The rear of a robot's elbow is open so that a motor can be pulled out. This part closes it and carries the user's connections. Datum: a point on the rear face, x across, y up.

- Opening: x ±63, y from −75.5 to 72, upper corners radius 48.
- Flat machined rim round it, out to x ±74.5 and y −89 to 92; upper corners radius 60, lower 24. The rim can be tapped.
- Carries one 6 mm air union and one signal socket, both M12 panel fittings with 14 mm nuts, low on the plate.
- Carries an internal socket plate on two M4 points at (−11, −41) and (−11, 51), 7 mm inside.
- Coolant mist outside, dry inside.
- Comes off for motor changes.
- Keep it light. 400 a year.

Everything here lies in one plane, so a flat laser-cut sheet does the job. Aluminium 5052 at 3 mm is light and stiff enough to press a bead of liquid gasket on the rim.

The outline is 148 × 177 mm and follows the rim, with 24 mm corners below and 60 above. Eight M5 screws go round the edge: four at the sides, two at the top, two at the bottom. At the sides they sit at x = ±69, in the 11 mm strip between opening and edge, and a head of 8.5 mm still lies wholly on the plate.

Two 7.1 mm holes take pressed M4 standoffs for the socket plate, so its screws are driven from inside and have no heads on the wet side. The standoffs are open right through, so these screws go in with threadlocker, which seals their threads against the mist. The air union and socket get 12.2 mm holes at (−40, −61) and (−14, −61). The 26 mm spacing leaves room for a spanner on their nuts. Both are bedded in liquid gasket under their outer collars, as the holes are wider than the threads.

The part in build123d (millimetres):

```python
"""Elbow cover."""

import math
from typing import NamedTuple
from build123d import *

POINT, JIG_POINT = (0.5 / math.tan(math.radians(angle / 2)) for angle in (140, 118))  # the points of the mill's drills and of the jig's, in diameters
PITCH = {3: 0.5, 4: 0.7, 5: 0.8, 6: 1, 8: 1.25, 10: 1.5, 12: 1.75, 16: 2}
TAP_DRILL = {3: 2.5, 4: 3.3, 5: 4.2, 6: 5, 8: 6.8, 10: 8.5, 12: 10.2}
CLEAR = {3: 3.4, 4: 4.5, 5: 5.5, 6: 6.6, 8: 9, 10: 11, 12: 13.5, 16: 18}
HEAD = {3: 5.5, 4: 7, 5: 8.5, 6: 10, 8: 13, 10: 16, 12: 18, 16: 24}  # ISO 4762
COUNTERSUNK = 2.24  # an ISO 10642 head, in diameters
WAYS = {"+X": (1, 0, 0), "-X": (-1, 0, 0), "+Y": (0, 1, 0), "-Y": (0, -1, 0), "+Z": (0, 0, 1), "-Z": (0, 0, -1)}


def face(way, x=0, y=0, z=0):
    """The plane through a point that looks along one of the axes."""
    return Plane((x, y, z), x_dir=(0, 1, 0) if "X" in way else (1, 0, 0), z_dir=WAYS[way])


def polar(r, angle):
    return r * math.cos(math.radians(angle)), r * math.sin(math.radians(angle))


def circle(pcd, count, start=0):
    return [polar(pcd / 2, start + 360 * k / count) for k in range(count)]


def grid(xs, ys):
    return [(x, y) for x in xs for y in ys]


def rect(x0, x1, y0, y1, r=0):
    return [(x0, y0, r), (x1, y0, r), (x1, y1, r), (x0, y1, r)]


def square(side, r=0, x=0, y=0):
    return rect(x - side / 2, x + side / 2, y - side / 2, y + side / 2, r)


def mirrored(half):
    """An outline from its half above the x axis."""
    return half + [(x, -y, *r) for x, y, *r in half[::-1] if y]


class Holes(NamedTuple):
    """Holes drilled into a face. depth: at full diameter; kind: plain, tapped or reamed; sink: a counterbore's diameter and depth."""
    face: Plane
    points: list
    d: float
    depth: float
    kind: str = "plain"
    through: bool = True
    sink: tuple = ()
    pitch: float = 0  # of a fine thread
    run_on: float = 0  # the tap drill goes so deep, as a grease way
    point: float = POINT
    cone: float = 0  # diameter of a countersink of 90 degrees

    @property
    def core(self):
        return self.d - self.pitch if self.pitch else TAP_DRILL[self.d]

    @property
    def drilled(self):
        return self.run_on or self.depth + 2 * (self.pitch or PITCH[self.d])


class Bolts(NamedTuple):
    """Screws across a joint face, which looks toward their heads; grip: from there to under the heads, or to the top of countersunk ones."""
    face: Plane
    points: list
    m: int
    length: int
    grip: float
    standard: str = "ISO4762"

    def tapped(self, wall=0, on=None):
        return Holes(on or self.face, self.points, self.m, wall or math.ceil(self.length - self.grip + 1.6 * PITCH[self.m]), "tapped", bool(wall))

    def clear(self, sunk=0, on=None):
        holes = Holes((on or self.face).offset(self.grip + sunk), self.points, CLEAR[self.m], self.grip + sunk)
        if self.standard == "ISO10642":
            return holes._replace(cone=COUNTERSUNK * self.m + 2 * sunk)
        return holes._replace(sink=(HEAD[self.m] + 1, sunk) if sunk else ())


PANEL_X, PANEL_T, PANEL_Z = 251, 5, 104  # a panel on the robot's base, not this cover
PANEL = rect(-86, 86, -74, 74, 6)
WINDOW = rect(-66, 66, -56, 56, 6)
GASKET = rect(-71.5, 71.5, -61.5, 61.5, 9.5)
GASKET_T = 2
SOCKET_Z = (36, -12)
SOCKET_CUT = rect(-42, 42, -17, 17, 2)
BOARD = rect(-32, 32, -55, 55, 2)
BOARD_T = 1.6
STANDOFF = 7
BOARD_HOLES = grid((-27, 27), (-50, 50))
SERVICE = face("+Y", 198, 90, 105)  # a plate on the side of the robot's base, with six brake release buttons and the battery box
SERVICE_PLATE = rect(-41, 41, -66, 66, 9)
SERVICE_T = 3
BUTTONS = grid((-20, 0, 20), (-45, -25))
BATTERY_AT = 18
BATTERY_BOX = (56, 48, 30)
BOTTOM_D = 345
BOTTOM_T = 3
MOTOR_PAD_HALF, CONDUIT_AT, CONDUIT_BRACKET = 68, (134, 330), [(-8, -29, 4), (24, -29, 4), (46, -12, 4), (46, 12, 4), (24, 29, 4), (-8, 29, 4)]
REAR_X = 130
REAR_Z = 135
REAR_COVER, REAR_COVER_T = [(-74, -87, 24), (74, -87, 24), (74, 90, 60), (-74, 90, 60)], 3
BRACKET_PADS = [(-167, -96, 108), (-82, -116, 136)]
BRACKET_SLOPE = 22
BRACKET, BRACKET_T, BRACKET_REACH = mirrored([(-13, 19, 5), (20, 19, 5), (64, 14, 5)]), 3, 50
SLEEVE_D = 40
CLIP_EAR = 9
CLIP_REACH = SLEEVE_D / 2 + CLIP_EAR
OUTLETS = {"air": (-40, -61), "signals": (-14, -61)}  # for the user's tool, in the rear cover
LAND_Y = 72
BEARING = (55, 90, 18)  # 6011-2RS
LEAD_PLATE_X = 206
LEAD_PLATE_T = 1.5
STUB_BORE = 34
STUB_CAP_T = 3
SPOOL_FLOOR = 2.5
FAR_LAND = face("+Y", y=LAND_Y)
REAR_PANEL = face("+X", PANEL_X, z=PANEL_Z)
REAR_FACE = face("+X", REAR_X, z=REAR_Z)
BRACKET_SEATS = [Plane(at, x_dir=(polar(1, BRACKET_SLOPE)[1], 0, -polar(1, BRACKET_SLOPE)[0]), z_dir=(0, -1, 0)) for at in BRACKET_PADS]
CONDUIT_SEAT = Plane((CONDUIT_AT[0], -MOTOR_PAD_HALF, CONDUIT_AT[1]), x_dir=(0, 0, -1), z_dir=(0, -1, 0))
LEAD_SEATS = {"forearm": face("+Y", LEAD_PLATE_X, LAND_Y), "elbow": face("-X", REAR_X - STANDOFF, -36, 140)}
SUNK = 0.2  # countersunk heads lie so far under their face
PANEL_BOLTS = Bolts(REAR_PANEL, grid((-77, 77), (-50, 0, 50)) + grid([0], (-67, 67)), 5, 12, PANEL_T)
SERVICE_BOLTS = Bolts(SERVICE, grid((-35, 35), (-59, 59)), 4, 10, SERVICE_T)
BATTERY_BOLTS = Bolts(SERVICE.offset(SERVICE_T), grid([0], (BATTERY_AT - 29, BATTERY_AT + 29)), 3, 8, 2.5)
REAR_BOLTS = Bolts(REAR_FACE, [*grid((-69, 69), (-45, 20)), *grid((-38, 38), [75]), *grid((-28, 28), [-81.5])], 5, 10, REAR_COVER_T)
BRACKET_BOLTS = [Bolts(seat, grid([0], (-9, 9)), 5, 10, BRACKET_T) for seat in BRACKET_SEATS]
CONDUIT_BOLTS = Bolts(CONDUIT_SEAT, grid([0], (-20, 20)), 5, 10, BRACKET_T)
SPOOL_BOLTS = Bolts(FAR_LAND, circle(44.5, 2), 3, 12, STUB_CAP_T + SPOOL_FLOOR - SUNK, "ISO10642")
LEAD_BOLTS = {link: Bolts(seat, grid([25], (-46, 46)), 4, 8, LEAD_PLATE_T) for link, seat in LEAD_SEATS.items()}
CLIP_AT = (BRACKET_REACH - CLIP_REACH, 0)


def corners(points):
    """For each corner (x, y), (x, y, radius) or (x, y, -chamfer) of an outline: where it starts, its middle if it is an arc, and where it ends."""
    out = []
    for k, (x, y, *size) in enumerate(points):
        at, size = Vector(x, y), size[0] if size else 0
        u, v = ((Vector(*points[j % len(points)][:2]) - at).normalized() for j in (k - 1, k + 1))
        half = math.radians(u.get_angle(v)) / 2
        back = size / math.tan(half) if size > 0 else -size
        out.append((at + u * back, at + (u + v).normalized() * (size / math.sin(half) - size) if size > 0 else None, at + v * back))
    return out


def wire(runs):
    """Joins corners with straight lines."""
    edges = []
    for (start, middle, end), (following, _, _) in zip(runs, runs[1:] + runs[:1]):
        if (end - start).length > 1e-5:
            edges.append(Edge.make_three_point_arc(start, middle, end) if middle else Edge.make_line(start, end))
        if (following - end).length > 1e-5:
            edges.append(Edge.make_line(end, following))
    return Wire(edges)


def outline(points, on=Plane.XY):
    clockwise = sum(a[0] * b[1] - a[1] * b[0] for a, b in zip(points, points[1:] + points[:1])) < 0
    return on * Face(wire(corners(points[::-1] if clockwise else points)))


def disc(d, x=0, y=0):
    return square(d, d / 2, x, y)


def drill(*patterns):
    tools = []
    for h in patterns:
        r, top = h.d / 2, (h.sink[0] if h.sink else h.cone or h.d) / 2
        profile = [(0, 1), (top, 1)] + ([(top, -h.sink[1]), (r, -h.sink[1])] if h.sink else [(top, 0), (r, r - top)] if h.cone else [])
        if h.through:
            profile += [(r, -h.depth - 1), (0, -h.depth - 1)]
        elif h.kind == "tapped":
            profile += [(r, -h.depth), (h.core / 2, -h.depth), (h.core / 2, -h.drilled), (0, -h.drilled - h.point * h.core)]
        elif h.kind == "reamed" and h.point == POINT:
            profile += [(r, -h.depth), (r - 0.1, -h.depth), (r - 0.1, -h.depth - 1), (0, -h.depth - 1 - POINT * (h.d - 0.2))]
        else:
            profile += [(r, -h.depth), (0, -h.depth - h.point * h.d)]
        tool = Solid.revolve(outline(profile, Plane.XZ), 360, Axis.Z)
        tools += [tool.moved(h.face.location * Pos(x, y)) for x, y in h.points]
    add(tools, mode=Mode.SUBTRACT)


def punched(points, d):
    return [disc(d, x, y) for x, y in points]


CLINCH = {3: (4.2, 6.3, 1.5), 6: (8.7, 11, 4)}  # hole, body, height
STANDOFFS, FITTING_HOLE = {3: 4.2, 4: 7.1, 6: 8.7}, 12.2  # holes of the pressed standoffs; of the buttons and sockets
LEAD_STANDOFFS = [tuple(REAR_FACE.to_local_coords(LEAD_SEATS["elbow"].from_local_coords(p)))[:2] for p in LEAD_BOLTS["elbow"].points]
BATTERY_CUT = rect(-BATTERY_BOX[0] / 2 - 0.3, BATTERY_BOX[0] / 2 + 0.3, BATTERY_AT - BATTERY_BOX[1] / 2 - 0.3, BATTERY_AT + BATTERY_BOX[1] / 2 + 0.3, 3)
FLATS = {
    "panel": (PANEL_T, PANEL, punched(PANEL_BOLTS.points, CLEAR[5]) + [[(x, y + z, r) for x, y, r in SOCKET_CUT] for z in SOCKET_Z]),
    "bottom plate": (BOTTOM_T, disc(BOTTOM_D), []),
    "gasket": (GASKET_T, GASKET, [WINDOW]),
    "elbow cover": (REAR_COVER_T, REAR_COVER, punched(REAR_BOLTS.points, CLEAR[5]) + punched(LEAD_STANDOFFS, STANDOFFS[4]) + punched(OUTLETS.values(), FITTING_HOLE)),
    "service plate": (SERVICE_T, SERVICE_PLATE, punched(SERVICE_BOLTS.points, CLEAR[4]) + punched(BUTTONS, FITTING_HOLE) + punched(BATTERY_BOLTS.points, CLINCH[3][0]) + [BATTERY_CUT]),
    "conduit bracket": (BRACKET_T, CONDUIT_BRACKET, punched(CONDUIT_BOLTS.points, CLEAR[5]) + punched([CLIP_AT], CLINCH[6][0])),
    "bracket": (BRACKET_T, BRACKET, punched(BRACKET_BOLTS[0].points, CLEAR[5]) + punched([CLIP_AT], CLINCH[6][0])),
    "bearing cap": (STUB_CAP_T, disc(BEARING[0] + 7), punched(SPOOL_BOLTS.points, CLEAR[3]) + [disc(STUB_BORE)]),
    "board": (BOARD_T, BOARD, punched(BOARD_HOLES, 3.2)),
}


def flat(thickness, shape, cuts, *holes):
    with BuildPart() as plate:
        extrude(Face(outline(shape).outer_wire(), [outline(cut).outer_wire() for cut in cuts]), thickness, dir=(0, 0, 1))
        if holes:
            drill(*holes)
    return plate.part


result = flat(*FLATS['elbow cover'])
```
